Where the wire rope leaves a hoist, the slot in the frame must be shielded from dust and hands. Measure from the drum's axis, forward and up.

The frame's front face stands at 150 forward and ends 82 up. Behind it a sheet hood slopes back at 45°, up to 140. The rope, 5 mm thick, leaves level at 65 up and wanders along the drum from −12 to +17; the frame's slot for it is 76 × 14 mm. M4 threads in the front face: 47 up, 28 to each side.

Neighbours: a mounting plate on the front face reaches 37 up. A cable socket, 22 mm across, sits 60 up and 70 to one side. The column's head begins 243 forward. The floor lies 2.99 m below the rope. The rope must never rub on the cover. No load, 5 to 40 °C, 200 a year.

The shape is an arch over the rope with a web across it. The arch is 100 mm wide, so it clears the socket by 9 mm, and runs from 39 to 138 up. It stands 35 mm forward, and its rear edge follows the hood's slope with a 0.4 mm gap. The web lies on the frame, repeats the 76 × 14 slot and takes both screws.

The arch keeps falling dust off the slot, but it doesn't keep hands out: it is open in front and below, and a slot 14 mm high lets a finger in. Height does that: the rope runs 2.99 m above the floor, and ISO 13857 takes 2.7 m as out of reach. Anyone who works up there on a ladder or platform must unplug the hoist first.

Arch, web and sloped edge in one piece call for injection moulding in PC-ABS. To keep the mould simple, it parts at the frame's front face: the wall is thickest there, 3.4 mm, and thins both ways with 0.9° of draft, so no slides are needed. The web is 3 mm thick with 1.5 mm radii at the walls. At 200 a year the mould is still most of the cost.

The model, in build123d:

```python
"""Rope cowl."""

from math import radians, tan
from build123d import *

CLEAR = {3: 3.4, 4: 4.5, 5: 5.5, 6: 6.6, 8: 9, 10: 11, 12: 13.5, 16: 18}
DRUM_R = 65
FRAME_X = 150
FRAME_Y = 138
FRAME_CUT = 55
FRAME_FLAT = FRAME_Y - FRAME_CUT
ROPE_SLOT = (76, 14)
COWL_R, COWL_Y, COWL_FOOT, COWL_OUT, COWL_BACK, COWL_T, COWL_DRAFT, COWL_SCREWS = 50, 88, 39, 35, 50, 3, 0.9, [(47, -28), (47, 28)]
PX = (1, 0, 0)
PZ = (0, 0, 1)
DOWN = (Align.CENTER, Align.CENTER, Align.MAX)
CUT = Mode.SUBTRACT


def spot(x, y, z, out=PZ):
    """A place on a face, looking out of it: a screw stands there, a hole goes in there."""
    return Location(Plane((x, y, z), z_dir=out))


def outline(*corners):
    """A closed sketch through (x, y) or (x, y, corner radius)."""
    with BuildSketch() as sketch:
        with BuildLine():
            Polyline(*[c[:2] for c in corners], close=True)
        make_face()
        for x, y, r in (c for c in corners if len(c) > 2):
            fillet(sketch.vertices().sort_by_distance((x, y, 0))[0], r)
    face = sketch.face()
    return face if face.normal_at().Z > 0 else -face


def block(x, y, z, mode=Mode.ADD):
    with Locations((min(x), min(y), min(z))):
        Box(abs(x[1] - x[0]), abs(y[1] - y[0]), abs(z[1] - z[0]), align=Align.MIN, mode=mode)


def both(size):
    return -size / 2, size / 2


def holes(d, depth, places):
    with Locations(*places):
        Cylinder(d / 2, depth, align=DOWN, mode=CUT)


def cowl_section(out):
    """An arch this far from the frame's front, where it is thickest."""
    draft = abs(out) * tan(radians(COWL_DRAFT))
    outer, inner, foot = COWL_R - draft, COWL_R - COWL_T - 0.4 + draft, COWL_FOOT + draft
    with BuildSketch(Plane.YZ.offset(FRAME_X + out)) as sketch:
        with BuildLine():
            for r in (outer, inner):
                ThreePointArc((COWL_Y, r), (COWL_Y + r, 0), (COWL_Y, -r))
            for side in (-1, 1):
                Polyline((COWL_Y, side * outer), (foot, side * outer), (foot, side * inner), (COWL_Y, side * inner))
        make_face()
    return sketch.sketch.face()


with BuildPart() as part:
    loft([cowl_section(out) for out in (-COWL_BACK, 0, COWL_OUT)], ruled=True)
    block((FRAME_X, FRAME_X + COWL_T), (COWL_FOOT + 1, FRAME_FLAT), both(2 * COWL_R - COWL_T))
    fillet(part.edges(Select.NEW).group_by(Axis.X)[-1], COWL_T / 2)  # where the web meets the walls
    extrude(outline((0, 0), (FRAME_X, 0), (FRAME_X, FRAME_FLAT + 3.4), (0, FRAME_X + FRAME_FLAT + 3.4)), 2 * COWL_R, both=True, mode=CUT)
    with BuildSketch(Plane.YZ.offset(FRAME_X)):
        with Locations((DRUM_R, 0)):
            SlotOverall(*ROPE_SLOT, rotation=90)
    extrude(amount=COWL_T, mode=CUT)
    holes(CLEAR[4], COWL_T, [spot(FRAME_X + COWL_T, y, z, PX) for y, z in COWL_SCREWS])

result = part.part
```
